- Holds four AA cells side by side on top of a teaching robot; pupils change them by hand.
- Cells: 14.5 dia by 50.5 at most, 115 g in all, alternating in direction. The outer two must not roll out sideways.
- Datum: the holder's seat, z = 0, on two posts at x = 0, y = ±28.5, 5 across flats, tapped M2.5. Cells lie along x.
- Contacts at each cell's axis: a plus eyelet that stands 1.1 proud, and opposite it a spring that needs 3.2 and pushes with 5 N. Six eyelets, 2.6 dia, grip a 1.0 wall; their rolled ends, 4.4 dia and 0.6 thick, must not stick out.
- Two springs have a 0.5 wire tail that crosses to the next cell along the end wall.
- Leads of 1.2 dia come up from below at four cell ends: on the cell's axis to the two springs without tails, and 4.2 from the axis, toward the middle, to solder tags under the outer cells' plus eyelets.
- Motor covers end at z = −0.55; the top must stay under 22.
- A hand presses with 20 N. 5,000 a year.

The holder must flex each time an outer cell goes in, so it is moulded in polypropylene, which stands repeated bending.

The length between the end walls follows from the stack: 50.5 + 1.1 + 3.2 = 54.8. Bays are 15.6 apart, with 0.9 dividers that leave 14.7 for a cell.

The side walls curl over the outer cells as lips. A 14.5 cell bends them by 0.6. Round-ended slits free their ends, so the strain stays near 3 × 0.9 × 0.6 / (2 × 8.7²) = 1 %. Steel rising through slots in the floor forms the lips' undersides. A notch between the lips and dips in the dividers let fingers reach the cells.

The end walls are 1.8 thick, with 0.8 recesses that hide the eyelets' rolled ends; two slides form them. Slits in two dividers take the spring tails. Two countersunk screws hold the 1.4 floor, their heads only 0.3 proud, below the cells' curve. Strength under the hand is to be tested.

CAD program (CadQuery, mm):

```python
"""Cell holder."""

import math
import cadquery as cq

SIDES = 1, -1  # right, left
FINE_DRAFT = 0.6
M25_D, M25_CLEAR = 2.5, 2.7
HOLDER_Y = -1.2
HOLDER_W, HOLDER_L, HOLDER_H = 58.4, 64, 15.8
END_T, SIDE_T, FLOOR_T, DIVIDER_T = 1.8, 0.9, 1.4, 0.9
END_R, END_EDGE = 5, 0.8
CELL_D = 14.5
BAY = 15.6  # leaves 14.7 between the dividers
BAYS = [(1.5 - k) * BAY for k in range(4)]  # front to rear
CELL_Z = FLOOR_T + CELL_D / 2
INSIDE_X = HOLDER_W / 2 - END_T
INSIDE_Y = HOLDER_L / 2 - SIDE_T
LIP_R = INSIDE_Y - BAYS[0]
LIP_Z, LIP_ANGLE = 9.6, 32  # where the lips begin to curl, and how far: a 14.5 cell bends them 0.6, at 22 MPa
LIP_TIP_Y = BAYS[0] + LIP_R * math.cos(math.radians(LIP_ANGLE))
LIP_CORNER, NOTCH_CORNER = 2, 1
FINGER_W, FINGER_Z = 12, 7  # the notch between the lips
SLIT_W, SLIT_Z = 2, 5  # the round-ended slits that let the lips spring
DIVIDER_LOW, DIVIDER_HIGH, DIVIDER_KNEE, KNEE_R = 7.3, 14.3, 17, 3
LINK_SLITS = (1, BAY, 10.8), (-1, 0, 5.2)  # end, divider and floor of the slit that a link wire drops into
END_WINDOW_W, END_WINDOW_H, END_WINDOW_Z = 3.7, 8.2, 6.9  # astride those dividers
RECESS_D, RECESS_DEEP = 7, 0.8
PANEL_L, PANEL_W, PANEL_DEEP, NUB_L, NUB_W = 18, 4.6, 0.15, 2, 1.6  # the cell's outline in each bay's floor
POLE_MARK_X, POLE_MARK_D, BAR_L, BAR_W = 12.8, 3.2, 2, 0.5  # plus and minus at its ends
EJECTOR_X, EJECTOR_D = 18.4, 4.6  # the ejectors' marks in the middle bays
WIRE_SLOT_L, WIRE_SLOT_W = 5.6, 1.8
STANDOFF_YS = HOLDER_Y + 28.5, HOLDER_Y - 28.5
SCREW_HEAD_H = 1.5
SCREW_PROUD = 0.3
EYELET_HOLE = 2.7
SOLDER_TAG_L = 6
SOLDER_TAG_LEAN = 45
SOLDER_TAG_END = SOLDER_TAG_L * math.sin(math.radians(SOLDER_TAG_LEAN))
PLUS_ENDS = (-1, BAYS[0]), (1, BAYS[1]), (-1, BAYS[2]), (1, BAYS[3])
SPRING_ENDS = (1, BAYS[2]), (-1, BAYS[3])
TAG_ENDS = (-1, BAYS[0] - SOLDER_TAG_END), (1, BAYS[3] + SOLDER_TAG_END)

lean = math.tan(math.radians(FINE_DRAFT))


def lip_point(radius, angle):
    """A point (y, z) on the front lip's curl."""
    a = math.radians(angle)
    return BAYS[0] + radius * math.cos(a), LIP_Z + radius * math.sin(a)


def side_wall(length):
    """The holder's front wall: drafted below the notch's floor, and curled over the cell."""
    outer_r = LIP_R + SIDE_T
    return (
        cq.Workplane("YZ", origin=(-length / 2, 0, 0))
        .moveTo(*lip_point(LIP_R, 0))
        .threePointArc(lip_point(LIP_R, LIP_ANGLE / 2), lip_point(LIP_R, LIP_ANGLE))
        .lineTo(*lip_point(outer_r, LIP_ANGLE))
        .threePointArc(lip_point(outer_r, LIP_ANGLE / 2), lip_point(outer_r, 0))
        .lineTo(HOLDER_L / 2, FINGER_Z)
        .lineTo(HOLDER_L / 2 - lean * FINGER_Z, 0)
        .lineTo(INSIDE_Y - lean * LIP_Z, 0)
        .close()
        .extrude(length)
    )


def lip_cores():
    """The steel that rises through the floor to form the underside of each lip."""
    return (
        cq.Workplane("YZ", origin=(FINGER_W / 2, 0, 0))
        .moveTo(*lip_point(LIP_R, 0))
        .threePointArc(lip_point(LIP_R, LIP_ANGLE / 2), lip_point(LIP_R, LIP_ANGLE))
        .lineTo(LIP_TIP_Y - 0.3, 0)
        .lineTo(INSIDE_Y + lean * LIP_Z, 0)
        .close()
        .extrude(INSIDE_X - SLIT_W - FINGER_W / 2)
        .mirror("YZ", union=True)
        .mirror("XZ", union=True)
    )


# finger notch, and the slits that let the lips spring
top = LIP_Z + (LIP_R + SIDE_T) * math.sin(math.radians(LIP_ANGLE)) + 0.1
wide, end, root = lean * (top - FINGER_Z), INSIDE_X - SLIT_W, SLIT_Z + SLIT_W / 2
half = [(FINGER_W / 2, FINGER_Z), (FINGER_W / 2 + wide, top), (end - wide, top), (end, root), (HOLDER_W, root), (HOLDER_W, -1)]
lips = (
    cq.Workplane("XZ")
    .polyline([(-x, z) for x, z in half] + half[::-1])
    .close()
    .extrude(-HOLDER_L)
    .edges("|Y")
    .edges(">>Z[-2]")
    .fillet(NOTCH_CORNER)
    .edges("|Y")
    .edges(">Z")
    .fillet(LIP_CORNER)
    .pushPoints([(s * (end + SLIT_W / 2), root) for s in SIDES])
    .circle(SLIT_W / 2)
    .cutBlind(-HOLDER_L)
)
side = side_wall(2 * INSIDE_X + END_T / 2).intersect(lips)

half = [(HOLDER_L / 2 - lean * FINGER_Z, 0), (HOLDER_L / 2, FINGER_Z), (HOLDER_L / 2 - lean * (HOLDER_H - FINGER_Z), HOLDER_H)]
inside = (
    cq.Workplane(cq.Plane(origin=(INSIDE_X, 0, CELL_Z), xDir=(0, 1, 0), normal=(1, 0, -lean)))
    .rect(2 * HOLDER_L, 2 * HOLDER_L)
    .extrude(-2 * END_T)
)
end_wall = (
    cq.Workplane("YZ", origin=(HOLDER_W / 2, 0, 0))
    .polyline(half + [(-y, z) for y, z in half[::-1]])
    .close()
    .extrude(-2 * END_T)
    .edges("|X")
    .edges(">Z")
    .fillet(END_R)
    .faces(">X")
    .edges()
    .chamfer(END_EDGE / 2)
    .cut(inside)
)

foot, crest = (DIVIDER_T + lean * DIVIDER_HIGH) / 2, (DIVIDER_T - lean * DIVIDER_HIGH) / 2
dip = (
    cq.Workplane("XZ", origin=(0, DIVIDER_T, 0))
    .polyline([(-INSIDE_X, DIVIDER_HIGH), (-DIVIDER_KNEE, DIVIDER_LOW), (DIVIDER_KNEE, DIVIDER_LOW), (INSIDE_X, DIVIDER_HIGH)])
    .close()
    .extrude(2 * DIVIDER_T)
    .edges("|Y")
    .edges("<Z")
    .fillet(KNEE_R)
)
divider = (
    cq.Workplane("YZ", origin=(-INSIDE_X - END_T / 4, 0, 0))
    .polyline([(-foot, 0), (foot, 0), (crest, DIVIDER_HIGH), (-crest, DIVIDER_HIGH)])
    .close()
    .extrude(2 * INSIDE_X + END_T / 2)
    .cut(dip)
)

holder = cq.Workplane("XY").box(HOLDER_W - END_T, HOLDER_L - SIDE_T, FLOOR_T, centered=(True, True, False))
for angle in (0, 180):
    holder = holder.union(side.rotate((0, 0, 0), (0, 0, 1), angle))
    holder = holder.union(end_wall.rotate((0, 0, 0), (0, 0, 1), angle))
for y in (-BAY, 0, BAY):
    holder = holder.union(divider.translate((0, y, 0)))
holder = holder.cut(lip_cores())  # slots under the lips

for end, y, z in LINK_SLITS:
    wall = INSIDE_X + lean * (z - CELL_Z)
    slit = (
        cq.Workplane("XZ", origin=(0, y + DIVIDER_T, 0))
        .polyline([(end * x, h) for x, h in ((wall - 1, z), (wall, z), (wall + lean * HOLDER_H, z + HOLDER_H), (wall - 1 - lean * HOLDER_H, z + HOLDER_H))])
        .close()
        .extrude(2 * DIVIDER_T)
    )
    # a window, with the divider's end as its mullion
    light = (END_WINDOW_W - DIVIDER_T) / 2 - 0.1
    middle = cq.Workplane("XY", origin=(end * HOLDER_W / 2, y, END_WINDOW_Z))
    recess = middle.box(2 * RECESS_DEEP, END_WINDOW_W, END_WINDOW_H)
    lights = middle.pushPoints([(0, s * (END_WINDOW_W - light) / 2) for s in SIDES]).box(2 * END_T + 0.2, light, END_WINDOW_H)
    holder = holder.cut(slit).cut(recess).cut(lights)

for side_x in SIDES:  # eyelet holes
    outside = cq.Plane(origin=(side_x * HOLDER_W / 2, 0, CELL_Z), xDir=(0, 1, 0), normal=(side_x, 0, 0))
    holder = (
        holder.copyWorkplane(cq.Workplane(outside))
        .pushPoints([(y, 0) for end, y in PLUS_ENDS + SPRING_ENDS if end == side_x])
        .cboreHole(EYELET_HOLE, RECESS_D, RECESS_DEEP, END_T + 0.1)
    )

floor_marks = (
    cq.Workplane("XY", origin=(0, 0, FLOOR_T))
    .pushPoints([(-end * NUB_L / 2, y) for end, y in PLUS_ENDS])
    .rect(PANEL_L, PANEL_W)
    .extrude(-PANEL_DEEP)
    .pushPoints([(end * PANEL_L / 2, y) for end, y in PLUS_ENDS])
    .rect(NUB_L, NUB_W)
    .extrude(-PANEL_DEEP)
    .pushPoints([(s * POLE_MARK_X, y) for s in SIDES for y in BAYS])
    .circle(POLE_MARK_D / 2)
    .extrude(-PANEL_DEEP)
    .pushPoints([(s * POLE_MARK_X, y) for s in SIDES for y in BAYS])
    .rect(BAR_W, BAR_L)
    .cutBlind(-PANEL_DEEP)
    .pushPoints([(end * POLE_MARK_X, y) for end, y in PLUS_ENDS])
    .rect(BAR_L, BAR_W)
    .cutBlind(-PANEL_DEEP)
    .pushPoints([(s * EJECTOR_X, y) for s in SIDES for y in BAYS[1:3]])
    .circle(EJECTOR_D / 2)
    .extrude(-PANEL_DEEP)
)
wire_slots = (  # the wires come up through the floor
    cq.Workplane("XY")
    .pushPoints([(end * (INSIDE_X - 0.3 - WIRE_SLOT_L / 2), y) for end, y in TAG_ENDS + SPRING_ENDS])
    .slot2D(WIRE_SLOT_L, WIRE_SLOT_W)
    .extrude(FLOOR_T)
)
holder = (
    holder.cut(floor_marks)
    .cut(wire_slots)
    .copyWorkplane(cq.Workplane("XY", origin=(0, 0, FLOOR_T)))
    .pushPoints([(0, y - HOLDER_Y) for y in STANDOFF_YS])  # ISO 7046 M2.5
    .cskHole(M25_CLEAR, M25_D + 2 * (SCREW_HEAD_H - SCREW_PROUD), 90, FLOOR_T)
)

result = holder
```
